After a chain has been tensioned, a gap remains between a motor's rubber rest and the front face of a steel cross tube. It is nominally 2.3 mm but changes by up to 2 mm either way with the chain's setting. We want to fill it to within 0.8 mm by hand, before a band clamp is closed round motor and tube.

The tube is 38.1 mm high. The rubber rest is 12 mm wide and 20 mm high, centred on it. The band is 12.7 mm wide and passes over and under the tube at the same place; a cover lies 10 mm below. Whatever fills the gap must not creep along the tube when the robot is hit. The nominal gap should take three pieces, so allow three a year.

Loose leaves, added until the gap is full, suit a gap that is known only at assembly. Three leaves of 0.76 mm make 2.28 mm, and each step is finer than the 0.8 mm allowed. At its widest, 4.3 mm, the gap takes five leaves (3.8 mm); three would leave 2 mm open, so two more than the three allowed must be cut and kept at hand. Polycarbonate sheet is tough and doesn't rust, and a laser cuts it to shape.

Each leaf is 20 mm wide, so it backs the whole rubber rest, and 38.1 mm high like the tube. The band above and below then keeps it from moving up or down.

Two ears at the lower edge, 4 mm long, stop it from creeping sideways. They stand 13.2 mm apart and straddle the 12.7 mm band, and they end 6 mm above the cover. The leaf drops in from above with the ears leading.

The part in FreeCAD (millimetres):

```python
"""Saddle packer. Lies on the middle member's front, inside the band; its two ears straddle the band's lower run."""

import FreeCAD as App
import Part
from FreeCAD import Vector

TUBE_H = 38.1
BAND_W = 12.7
PACKER_T = 0.76
PACKER_W = 20
PACKER_EAR = 4

x_out = PACKER_W / 2
x_in = (BAND_W + 0.5) / 2
y_top = TUBE_H / 2
y_bottom = -TUBE_H / 2
y_ear = y_bottom - PACKER_EAR

outline = Part.makePolygon([
    Vector(-x_out, y_top, 0),
    Vector(-x_out, y_ear, 0),
    Vector(-x_in, y_ear, 0),
    Vector(-x_in, y_bottom, 0),
    Vector(x_in, y_bottom, 0),
    Vector(x_in, y_ear, 0),
    Vector(x_out, y_ear, 0),
    Vector(x_out, y_top, 0),
    Vector(-x_out, y_top, 0),
])
packer = Part.Face(outline).extrude(Vector(0, 0, PACKER_T))

result = packer
Part.show(result)
```
